The dust bin of a robot vacuum works under 5 kPa of suction. Its lid snaps on at two sides, 21 mm from the front edge, and any leak along the rim costs suction at the floor. This part seals the rim and stays on the lid when the owner empties the bin.

- Rim outline, from the middle of its front edge, in mm: (−72, 0), (72, 0), (72, 51), (55.3, 80), (−50.6, 80), (−72, 43); corners rounded by 6.
- The bin's wall is 2 mm thick at the rim.
- With the lid shut, 1.0 mm remains between rim and lid.
- A lip under the lid runs round inside the bin, 2.2 mm in from the outline.
- Fine dust, and now and then rinsing with water.
- 40,000 a year.

Two moulded rims never match exactly over a length of some 420 mm, so the seal has to be soft enough for two small snaps to close it. Foam does that where solid rubber would bow the lid. It has to be closed-cell foam: open cells would let air through and soak up the rinsing water.

The sheet is 1.5 mm thick and is squeezed to 1.0 mm, by a third. Near the snaps it still touches where lid or rim is up to 0.5 mm out. The rear edge is 59 mm from the snaps, and the foam tilts the lid on them: at rest the squeeze there is only about 0.2 mm, and lid or rim may be no more than that out. In use the suction makes up for it: 5 kPa on about 109 cm² of lid presses it down with 54 N. That is some 60 kPa on the foam, nearly even all round, and soft foam gives by a third under less.

The frame follows the rim's outline and is 2.1 mm wide. That covers the whole 2 mm wall and stays 0.1 mm clear of the lid's lip, which also guides the frame when it is stuck on.

It is cut as one closed ring with a steel-rule die, so there is no joint to leak at a corner. The die is cheap, but the piece inside the ring is waste.

The model, in build123d:

```python
"""Bin gasket. The origin lies 8 mm behind the middle of the rim's front edge."""

import math
from build123d import *

THIN = 2
DRAFT = 1.0
GASKET_T = 1.5
BIN_HALF = 72
BIN_Y = (-8, 72)
BIN_CORNER_Y = 43
SWING_CORNER_Y = 35
PORT_ANGLE = 30


def tan(degrees):
    return math.tan(math.radians(degrees))


def outline(*corners, r=0):
    """A polygon; a third number at a corner is its own radius."""
    with BuildSketch() as sketch:
        Polygon(*[c[:2] for c in corners], align=None)
        for c in corners:
            if radius := c[2] if len(c) > 2 else r:
                fillet(sketch.vertices().sort_by_distance((*c[:2], 0))[0], radius)
    return sketch.face()


def grown(face, by):
    return Face(face.outer_wire().offset_2d(by)) if by else face


def drawn(face, z0, z1, draft=DRAFT):
    """The sketch at z0, drawn to z1 and leaning in by the draft."""
    body = Solid.extrude(face.moved(Pos(0, 0, z0)), (0, 0, z1 - z0))
    if draft:
        body = body.draft([f for f in body.faces() if abs(f.normal_at().Z) < 0.01], Plane((0, 0, z0), z_dir=(0, 0, z1 - z0)), draft)
    return body


def pad(face, z0, z1, draft=DRAFT):
    add(drawn(face, z0, z1, draft))


def pocket(face, z0, z1, draft=DRAFT):
    add(drawn(face, z0, z1, draft), mode=Mode.SUBTRACT)


def flipped(points):
    return [(-x, y) for x, y in points]


def bin_plan(by=0.0):
    """The rim's outline, grown by so much. Its rear corners are cut off, the one at -x more than the one at +x."""
    side = lambda y: [(BIN_HALF, BIN_Y[0]), (BIN_HALF, y), (BIN_HALF - (BIN_Y[1] - y) * tan(PORT_ANGLE), BIN_Y[1])]
    return grown(outline(*side(BIN_CORNER_Y), *flipped(side(SWING_CORNER_Y))[::-1], r=6), by)


plan = bin_plan()
width = THIN + 0.1

with BuildPart() as part:
    pad(plan, 0, GASKET_T, 0)
    pocket(grown(plan, -width), 0, GASKET_T, 0)

result = part.part
```
